This block carries a welding torch on a robot's wrist, and welders grip it to lead the torch by hand. Origin: the tool axis at the adapter's end face; z toward the torch.

- Adapter: a 38 mm neck with three M6 threads on a 24 mm circle, the first on +y. It widens to 68 mm at z −26.
- Torch clamp: starts at z 37, behind a 3 mm insulating plate. M6 threads at (−41, −12) and (48, −4). Its screws pass through insulating bushes, 8 mm shank, 12.5 × 2 mm flange.
- Two M16 push buttons facing the robot, at (−36, 8) and (−63, −6): 24 mm flange, body 12 mm deep. Their solder joints must be shut away from spatter.
- Their leads enter on the −y side through M8 glands at x −55 and −69, z 16.

A knock gives 100 N at the nozzle, 120 mm off the axis. 1,000 a year.

Buttons, wiring and two sets of screws meet here, so one block milled from 6061-T6 bar holds them all. Its body is 160 × 44 × 34 mm.

On the left a ledge rises 6 mm toward the robot. The buttons' flanges sit in 25 mm wells in it, on a 5 mm floor. Behind that floor a pocket takes their backs and solder joints. It opens toward the torch, where the insulating plate, held by four M3 screws, becomes its lid.

On the right the block rises 18 mm beside the neck. That gives the welder something to grip, and it still clears the adapter's wide step by 8 mm.

The neck screws go in from the torch side, their heads sunk 19 mm. The clamp's screws come from the robot's side, in holes sized for their bushes, so no metal joins torch and arm. A knock of 100 N × 0.12 m = 12 N m pulls less than 400 N on any neck screw.

The part in CadQuery (millimetres):

```python
"""Cross block. Stepped: a ledge with the buttons' wells on one side of the adapter, a raised block by which the torch is led on the other.
Here z runs from the robot's tool face, so the adapter's end face, the brief's origin, lies at z = 66."""

import cadquery as cq

ADAPTER_H = 66
NECK_PCD = 24
BLOCK = (160, 44, 34)
BLOCK_CORNER = 5
INSULATION_HOLES = (153, 35)
LEDGE, RAISED, BLOCK_STEP = (-88, -22, 6, 9), (32, 18), 9  # the ledge's two ends, rise and thickness; where the raised block begins, and its rise
BUTTON_X = -36
BUTTON_WELL = 25
CLAMP_Y = -4
CLAMP_SCREWS = (-41, 48)
HEAD_SEAT, SCREW_BUSH = BLOCK[2] - 15, (8, 12.5, 2)  # depth of a screw's head; shank, flange and flange's thickness of its insulating bush
BUTTON_FLOOR = 5
BUTTON_POCKET = ((-74, -17), (-50, -17), (-50, -2), (-25, -2), (-25, 18), (-74, 18))
BUTTON_GLANDS = (-55, -69)
BUTTON_GLAND_Z = 16
BUTTON_GLAND_STUD = 5
INCH_X = -63
PITCH = {2.5: 0.45, 3: 0.5, 4: 0.7, 5: 0.8, 6: 1, 8: 1.25, 10: 1.5}


def level(z):
    return cq.Workplane("XY", origin=(0, 0, z))


def bore_up(spots, d, z, depth):
    """Round tools that enter the block from below, at height z."""
    return level(z).pushPoints(spots).circle(d / 2).extrude(depth)


def drill(spots, d, depth):
    return spots.circle(d / 2).extrude(-depth)


def tap(spots, d, depth):
    """A blind thread, its core drilled two pitches deeper."""
    return drill(spots, d, depth).union(drill(spots, round(d - PITCH[d], 2), depth + 2 * PITCH[d]))


BLOCK_END = ADAPTER_H + BLOCK[2]
CLAMP_SPOTS = list(zip(CLAMP_SCREWS, (-12, CLAMP_Y)))
BUTTON_SPOT, INCH_SPOT = (BUTTON_X, 8), (INCH_X, -6)


def button_pocket():
    """Holds the buttons' backs and their solder joints."""
    return level(ADAPTER_H + BUTTON_FLOOR).polyline(BUTTON_POCKET).close().extrude(BLOCK[2]).edges("|Z").fillet(4.2)


def rounded_block(z, height, reach=-BLOCK[0] / 2):
    return (
        level(z)
        .center((BLOCK[0] / 2 + reach) / 2, 0)
        .rect(BLOCK[0] / 2 - reach, BLOCK[1])
        .extrude(height)
        .edges("|Z")
        .fillet(BLOCK_CORNER)
    )


(tip, root, rise, thick), (start, high), (shank, flange, collar), end = LEDGE, RAISED, SCREW_BUSH, BLOCK[0] / 2
side = [(tip, -rise), (root, -rise), (root, 0), (start, 0), (start, -high), (end - BLOCK_STEP, -high), (end - BLOCK_STEP, BLOCK_STEP - high), (end, BLOCK_STEP - high),
        (end, thick - rise), (tip, thick - rise)]

neck_spots = level(BLOCK_END).polarArray(NECK_PCD / 2, 90, 360, 3)
insulation_spots = level(BLOCK_END).rarray(*INSULATION_HOLES, 2, 2)
gland_spots = (
    cq.Workplane("XZ", origin=(0, -BLOCK[1] / 2, ADAPTER_H + BUTTON_GLAND_Z))
    .pushPoints([(x, 0) for x in BUTTON_GLANDS])
)

result = (
    cq.Workplane("XZ", origin=(0, 0, ADAPTER_H))
    .polyline(side)
    .close()
    .extrude(BLOCK[1], both=True)
    .intersect(rounded_block(0, BLOCK_END, tip))
    .union(rounded_block(ADAPTER_H, BLOCK[2]))
    .cut(button_pocket())
    .cut(drill(neck_spots, 6.6, BLOCK[2]))
    .cut(drill(neck_spots, 11, HEAD_SEAT))
    .cut(bore_up(CLAMP_SPOTS, shank + 0.2, ADAPTER_H, BLOCK[2]))
    .cut(bore_up(CLAMP_SPOTS, flange + 0.5, ADAPTER_H - high, high + HEAD_SEAT + collar))
    .cut(bore_up([BUTTON_SPOT, INCH_SPOT], BUTTON_WELL, ADAPTER_H - rise, rise))
    .cut(bore_up([BUTTON_SPOT, INCH_SPOT], 16, ADAPTER_H, BUTTON_FLOOR))
    .cut(drill(gland_spots, 8, BUTTON_GLAND_STUD + 3))
    .cut(tap(insulation_spots, 3, 8))
)
```
